- Carries the rubber buffer that ends the forward swing of a robot's link arm.
- Datum: the swing axis; z = 0 is the seat on the arm; angles from the arm's length.
- Seat: the underside of a cast aluminium lug, 18 thick (z = 0 to 18), out to radius 190. It has M10 threads at radius 170, at −114°, −121° and −132°, and reamed 12 mm holes at radius 172, at −108.5° and −126.5°.
- The lug's milled end is parallel to the −150° radius and 36 from it, flat from 156 outward.
- Buffer: 40 across, M10 stud 12 long. Its foot stands on the −150° radius at 185 from the axis and z = −30, and it points away from the lug.
- Force: 55 kN along the buffer's axis.
- Room: a reducer case of radius 143 inside, screw heads at z = −72 below.
- 200 pieces yearly.

Three M10 screws can't hold 55 kN by friction: 0.15 × 3 × 43 = 19 kN. So the holder has a heel that stands 18 mm up past the seat and bears on the lug's milled end, square to the buffer. The contact is about 26.4 × 18 mm, which gives 116 MPa, and cast aluminium bears that. The screws only hold the holder down against tilting, and two hardened dowels keep it from turning.

The body is 52 mm deep, which puts metal all round the buffer's stud and stays 20 mm off the screw heads below. Its inner radius of 150 clears the reducer by 7 mm. The screw heads are sunk flush in its underside. The outer edge is waved.

I mill it from C45, with heel, seat and dowel holes in one set-up, because they must agree, and paint it black.

The part in CadQuery (millimetres):

```python
"""Buffer holder. Its heel leads the buffer's force into the link arm's lug; the dowels only keep it from turning."""

import math
import cadquery as cq

PITCH = {3: 0.5, 4: 0.7, 5: 0.8, 6: 1, 8: 1.25, 10: 1.5, 12: 1.75, 16: 2, 20: 2.5}
CLEAR = {3: 3.4, 4: 4.5, 5: 5.5, 6: 6.6, 8: 9, 10: 11, 12: 13.5, 16: 17.5, 20: 22}
CAP_HEAD = {3: (5.5, 2.5), 4: (7, 3), 5: (8.5, 4), 6: (10, 5), 8: (13, 6), 10: (16, 8), 12: (18, 10)}  # ISO 4762: head, key
DRIVEN = 0.025  # off the hole that a hardened dowel is driven into (R7), so that blows don't shake it out


def polar(r, angle):
    return r * math.cos(math.radians(angle)), r * math.sin(math.radians(angle))


LUG_T = 18
HOLDER = (-150, -104)
HOLDER_RADII = (150, 202)
HEEL_INNER, HEEL_LONG = 156, 36  # of the buffer holder: it bears on the lug's milled end, square to the buffer
BUFFER_R, BUFFER_M, BUFFER_STUD, BUFFER_Z = 185, 10, 12, 30
BLOCK_HEIGHT = 52
SCREW_M, SCREW_GRIP = 10, 42
HOLDER_SCREWS = [polar(170, a) for a in (-114, -121, -132)]
DOWEL_D, DOWEL_LENGTH = 12, 32
HOLDER_DOWELS = [polar(172, a) for a in (-108.5, -126.5)]


def outline(points):
    """A sketch through (x, y) or (x, y, corner radius)."""
    sketch = cq.Sketch().polygon([p[:2] for p in points + points[:1]])
    for x, y, radius in (p for p in points if len(p) == 3):
        sketch = sketch.vertices(cq.selectors.NearestToPointSelector((x, y, 0))).fillet(radius).reset()
    return sketch


def turned(profile):
    """A solid of revolution about z through (r, z)."""
    return cq.Workplane("XZ").polyline(profile).close().revolve(360, (0, 0, 0), (0, 1, 0))


def tap_drill(m, pitch):
    return round(m - pitch, 1)


def counterbore_d(m):
    return CAP_HEAD[m][0] + (1 if m < 8 else 2)


def blind_thread(m, depth, proud=0.5):
    core, floor = tap_drill(m, PITCH[m]) / 2, -depth - 2 * PITCH[m]
    return turned([(0, proud), (m / 2, proud), (m / 2, -depth), (core, -depth), (core, floor), (0, floor - 0.36 * core)])


def dowel_hole(d, depth):
    r, drilled = (d - DRIVEN) / 2, d / 2 - 0.1
    return turned([(0, 0), (r, 0), (r, -depth - 1), (drilled, -depth - 1), (drilled, -depth - 2), (0, -depth - 2 - 0.36 * drilled)])


def holder_plan():
    (inner, outer), (start, end) = HOLDER_RADII, HOLDER
    plan = outline([(0, 0), polar(outer, start), (*polar(outer + 2, start + 5), 6), (*polar(outer - 18, start + 11), 12), (*polar(outer - 4, start + 20), 14), (*polar(outer - 20, start + 29), 12),
                    (*polar(outer - 16, end), 5)])
    return plan.circle(inner, mode="s").reset()


heel = (
    cq.Workplane("XY")
    .box(250 - HEEL_INNER, HEEL_LONG + 10, LUG_T, centered=False)
    .translate((HEEL_INNER, -10, 0))
    .rotate((0, 0, 0), (0, 0, 1), HOLDER[0])
    .intersect(cq.Workplane("XY").placeSketch(holder_plan()).extrude(LUG_T))
)
holder = cq.Workplane("XY").placeSketch(holder_plan()).extrude(-BLOCK_HEIGHT).union(heel)

holder = holder.cut(cq.Workplane("XY").pushPoints(HOLDER_SCREWS).circle(CLEAR[SCREW_M] / 2).extrude(-BLOCK_HEIGHT))
holder = holder.cut(
    cq.Workplane("XY", origin=(0, 0, -SCREW_GRIP)).pushPoints(HOLDER_SCREWS).circle(counterbore_d(SCREW_M) / 2).extrude(-15)
)

for x, y in HOLDER_DOWELS:
    holder = holder.cut(dowel_hole(DOWEL_D, DOWEL_LENGTH / 2).translate((x, y, 0)))

holder = holder.cut(
    blind_thread(BUFFER_M, BUFFER_STUD + 3)
    .rotate((0, 0, 0), (1, 0, 0), 90)
    .translate((BUFFER_R, 0, -BUFFER_Z))
    .rotate((0, 0, 0), (0, 0, 1), HOLDER[0])
)

result = holder
```
